Job: lift a cage's spring tongue off the latch post of a network module when its handle is opened. Datum in mm: x back from the module's front face, y from the middle, z up.

- Channel: 5.5 wide, floor z 12.95 back to x 12.3, then sloping 45° to z 10.85; ends at x 21.8.
- Post: 2.6 wide, from x 19.5, rising 0.65 above the module's face at z 11.5.
- Tongue: lies on that face behind x 17.5 and must drop fully when the handle is shut.
- Drive pin: diameter 1, y -1.3 to -0.45; swings from x -3.21, z 13.51 to x -0.16, z 13.25, peaking at z 14.1.
- Handle knuckle: radius 1.6 about x -1.8, z 12.1, at y 0.8 to 2.1.
- Retention: floor 0.7 thick, slot 2.2 wide from x 7.15, opening to 3.6 between x 10.95 and 12.55.
- Push 9 N; nothing above z 15.
- 200,000 a year.

The pin gives 3.05 mm of travel, and the tongue needs more than 0.65 mm of lift. A wedge with its flat top 0.9 mm above the module's face does this. Shut, its 30° ramp reaches that face at x 17.5; open, the flat ends at x 19.0, just ahead of the post. A steeper ramp would need more push.

The wedge is forked, with 0.1 mm of clearance each side of the post, so the tongue is lifted on both sides.

At the front, a claw and a lug hold the pin with 0.1 mm of play. The 9 N opening push goes into the lug, the solid side; the thin claw only draws the slider back.

A T-shaped keel keeps it in the channel. Its 3.4 mm wings drop through the opening at 3.8 mm of travel, which the fitted handle can't reach.

Zinc die casting makes this in one piece, nickel plated, with a small slide on each side for the keel.

The part in CadQuery (millimetres):

```python
"""Slider."""

from math import cos, radians, tan
import cadquery as cq

GAP, PLAY = 0.05, 0.1
BELLY = 11.5
STOP_X = 17
POST_X = STOP_X + 2.5
POST_HALF = 2.6 / 2
NOSE_H = 14
WALL = 0.7
PIVOT_X = -1.8
PIVOT_Z = 12.1
CRANK_R = 1.6
WEB_Y = -0.45
THROW = 2
DRIVE_D = 1
DRIVE_ANGLE = 135
DRIVE_X = PIVOT_X + THROW * cos(radians(DRIVE_ANGLE))
SLIDER_HALF = 2.65
RECESS_Z = 10.85
CHANNEL_Z, STEP_X = 12.95, 12.4
STEP_FOOT = STEP_X + CHANNEL_Z - RECESS_Z
SLIDER_L, WEDGE_Z, TIP_Z = 14, BELLY + 0.9, BELLY - 0.2
RAMP_X, RAMP = STOP_X + 0.5, tan(radians(30))
WEDGE_X, TIP_X = (RAMP_X - (z - BELLY) / RAMP for z in (WEDGE_Z, TIP_Z))
ARM_Y, ARM_T, ARM_KNEE, HOOD_X, HOOD_Y = -1.4, 0.6, -2.5, -1.3, 1
CLAW_T, CLAW_Y, LUG_TOP = 0.55, WEB_Y - PLAY, 13.5
KEEL_X, KEEL_HALF, WING_HALF, WING_T, ENTRY = (7.2, 8.7), 1, 1.7, 0.5, 3.8
WING_Z = CHANNEL_Z - WALL - 2 * PLAY


def both(half):
    return -half, half


def block(x, y, z):
    """A box between two x, two y and two z."""
    size = (abs(b - a) for a, b in (x, y, z))
    return cq.Workplane(origin=(min(x), min(y), min(z))).box(*size, centered=False)


def across(points, y):
    """An outline in x and z, from one y to the other."""
    return cq.Workplane("XZ", origin=(0, max(y), 0)).polyline(points).close().extrude(abs(y[1] - y[0]))


def rod(x, z, d, y):
    """A cylinder along y."""
    return cq.Workplane("XZ", origin=(x, max(y), z)).circle(d / 2).extrude(abs(y[1] - y[0]))


slot = DRIVE_X - DRIVE_D / 2 - GAP, DRIVE_X + DRIVE_D / 2 + GAP
front = slot[0] - CLAW_T

# The forked wedge lifts the cage's tongue over the post
slider = across([(0, CHANNEL_Z), (STEP_X, CHANNEL_Z), (STEP_FOOT, RECESS_Z), (TIP_X, RECESS_Z), (TIP_X, TIP_Z),
                 (WEDGE_X, WEDGE_Z), (SLIDER_L, WEDGE_Z), (SLIDER_L, NOSE_H), (0, NOSE_H)], both(SLIDER_HALF))
slider = slider.cut(block((POST_X - ENTRY - GAP, TIP_X), both(POST_HALF + PLAY), (RECESS_Z, WEDGE_Z)))

# The drive pin runs between a claw and a lug on the long arm
slider = slider.union(across([(front, NOSE_H), (front, NOSE_H - ARM_T), (ARM_KNEE, CHANNEL_Z), (0, CHANNEL_Z),
                              (0, NOSE_H)], (-SLIDER_HALF, ARM_Y)))
for x in (front, slot[1]):
    slider = slider.union(block((x, x + CLAW_T), (ARM_Y, CLAW_Y), (CHANNEL_Z, NOSE_H)))
slider = slider.union(block((slot[1], 0), (ARM_Y, CLAW_Y), (CHANNEL_Z, LUG_TOP)))

# The short arm hoods the middle knuckle
slider = (
    slider.union(block((HOOD_X, 0), (HOOD_Y, SLIDER_HALF), (CHANNEL_Z, NOSE_H)))
    .cut(rod(PIVOT_X, PIVOT_Z, 2 * CRANK_R + 0.15, (HOOD_Y, SLIDER_HALF)))
)

# The keel's wings run under the channel's floor; they enter beyond the stroke, where the fitted bail can't take them
slider = (
    slider.union(block(KEEL_X, both(KEEL_HALF), (WING_Z, CHANNEL_Z)))
    .union(block(KEEL_X, both(WING_HALF), (WING_Z - WING_T, WING_Z)))
)

result = slider
```
